A vacuum gauge stands out level from the rear wall of a chamber. This tube joins it to a round port flange.

- z runs outward from the flange's sealing face.
- The port flange is 6 mm thick with a 20 mm bore. The joint with it is permanent, vacuum tight and made from the vacuum side. The sealing face and a ring groove 1.55 mm deep are cut afterwards and must not run into the joint.
- Four M4 screws on a 38 mm circle hold the flange. Their heads are 7 mm across and reach z = 10. They are put in from outside, past the finished tube.
- The gauge has a KF16 flange to ISO 2861. Its clamp is 16 mm wide and reaches 6 mm back over the tube's end. It needs room behind it, clear of the screw heads.
- The chamber's port is 14 mm wide; don't narrow it.
- The gauge weighs 0.11 kg.
- Clean vacuum; 60 a year.

Every surface is round about one axis, so I turn the stub from 304 bar, which welds well and stays clean in vacuum.

The inner end is a spigot of 19.95 mm for the flange's 20 mm bore. A shoulder of 21 mm stops on the flange's outer face and sets the length before welding. The spigot ends at z = 2.5, and the weld is made there from inside. It lies 0.95 mm deeper than the ring groove, so the later cuts stay clear of it.

The outer end follows KF16: 30 mm across, a 3 mm rim with a 15° back, and a recess of 17.2 x 2.5 mm for the centring ring. The screw heads pass this rim by 0.5 mm.

The end face is at z = 32, which leaves 16 mm between screw heads and clamp. The bore is 16 mm, wider than the port. The wall is then about 2 mm at its thinnest, ample for a gauge of 0.11 kg.

The model, in CadQuery:

```python
"""Gauge stub."""

import math
import cadquery as cq

KF_OD, KF_RIM, KF_RECESS, KF_RECESS_DEPTH, KF_TUBE, KF_BORE = 30, 3, 17.2, 2.5, 20, 16  # ISO 2861 KF16
KF_TAPER = math.tan(math.radians(15))
GAUGE_STUB_L = 32
FLANGE_T = 6
SPIGOT_D = KF_TUBE - 0.05
SPIGOT_END = 2.5
STUB_D, STUB_NECK = 21, 14


def kf_end(z, way):
    """The half section of a KF16 flange from bore to tube; its face lies at z and its tube runs toward way."""
    back = KF_RIM + KF_TAPER * (KF_OD - KF_TUBE) / 2
    steps = [(KF_BORE, KF_RECESS_DEPTH), (KF_RECESS, KF_RECESS_DEPTH), (KF_RECESS, 0), (KF_OD, 0), (KF_OD, KF_RIM), (KF_TUBE, back)]
    return [(d / 2, z + way * h) for d, h in steps]


length = GAUGE_STUB_L

neck = length - STUB_NECK
stub = (
    cq.Workplane("XZ")
    .polyline([
        *kf_end(length, -1),
        (KF_TUBE / 2, neck),
        (STUB_D / 2, neck),
        (STUB_D / 2, FLANGE_T),
        (SPIGOT_D / 2, FLANGE_T),
        (SPIGOT_D / 2, SPIGOT_END),
        (KF_BORE / 2, SPIGOT_END),
    ])
    .close()
    .revolve(360, (0, 0, 0), (0, 1, 0))
)

result = stub
```
